- One of the small wheels that press a rubber track onto the ground.
- Axle: fixed, 20 mm in diameter, between plates 96 mm apart. Two 20 × 47 × 14 mm sealed bearings have their outer faces at ±46 mm from the mid-plane.
- The wheel carries two rubber tyres, each 25 mm wide and 6 mm thick, with an outside radius of 45 mm. Their outer edges lie at ±46 mm.
- Between the tyres run the track's lugs, 30 mm wide and 13 mm high.
- A suspension arm, 15 mm thick and in the mid-plane, comes within 27 mm of the axle's axis as the bogie tilts.
- Load: 270 N at rest; 1.8 kN if one wheel alone takes a full bump.
- 2,400 a year, in wet grit.

The arm, not the lugs, sets the wheel's shape. It comes within 27 mm of the axis, so the middle is cut down to a waist of 22 mm radius, which leaves almost 5 mm. The groove is 42 mm wide and gives the lugs 6 mm on each side.

That leaves two rims of 39 mm radius and 25 mm width, each over its own bearing. Load goes from tyre to bearing without bending the waist much. The waist is 6 mm thick round a 32 mm bore, and that bore also clears the bearings' inner rings.

At these loads aluminium 6061 is enough and keeps unsprung mass down. The wheel is turned from bar; the second seat is bored in soft jaws so that both bearings line up. Seats of 46.98 mm grip the outer rings, which turn with the wheel. The rims are plain cylinders, as the tyres are bonded on. Anodising protects the bare groove.

CAD program (FreeCAD, mm):

```python
"""Road wheel."""

import FreeCAD as App
import Part
from FreeCAD import Vector

LEAD_IN = 0.5
WHEEL_R = 45
TYRE = 6
WHEEL_HALF, GROOVE_HALF = 46, 21
WHEEL_BEARING = (20, 47, 14)  # 6204
SEAT_PRESS = 0.02


def profile(*points):
    """Half section through (r, z) points, to be revolved about Z; a third number chamfers that corner."""
    places = [Vector(point[0], 0, point[1]) for point in points]
    corners = []
    for k, point in enumerate(points):
        here = places[k]
        if len(point) > 2:
            for other in (places[k - 1], places[(k + 1) % len(places)]):
                corners.append(here + (other - here).normalize() * point[2])
        else:
            corners.append(here)
    return Part.Face(Part.makePolygon(corners + corners[:1]))


def bearing_bore(bearing, bore):
    """The inside of a wheel, from +z to -z: two seats with a bore between them."""
    seat, shoulder = (bearing[1] - SEAT_PRESS) / 2, WHEEL_HALF - bearing[2]
    return [(seat, WHEEL_HALF, LEAD_IN), (seat, shoulder), (bore / 2, shoulder), (bore / 2, -shoulder), (seat, -shoulder), (seat, -WHEEL_HALF, LEAD_IN)]


r, waist = WHEEL_R - TYRE, 22
section = profile((r, -WHEEL_HALF, 1), (r, -GROOVE_HALF), (waist, -GROOVE_HALF), (waist, GROOVE_HALF), (r, GROOVE_HALF), (r, WHEEL_HALF, 1), *bearing_bore(WHEEL_BEARING, 32))
wheel = section.revolve(Vector(0, 0, 0), Vector(0, 0, 1), 360)

result = wheel
Part.show(result)
```
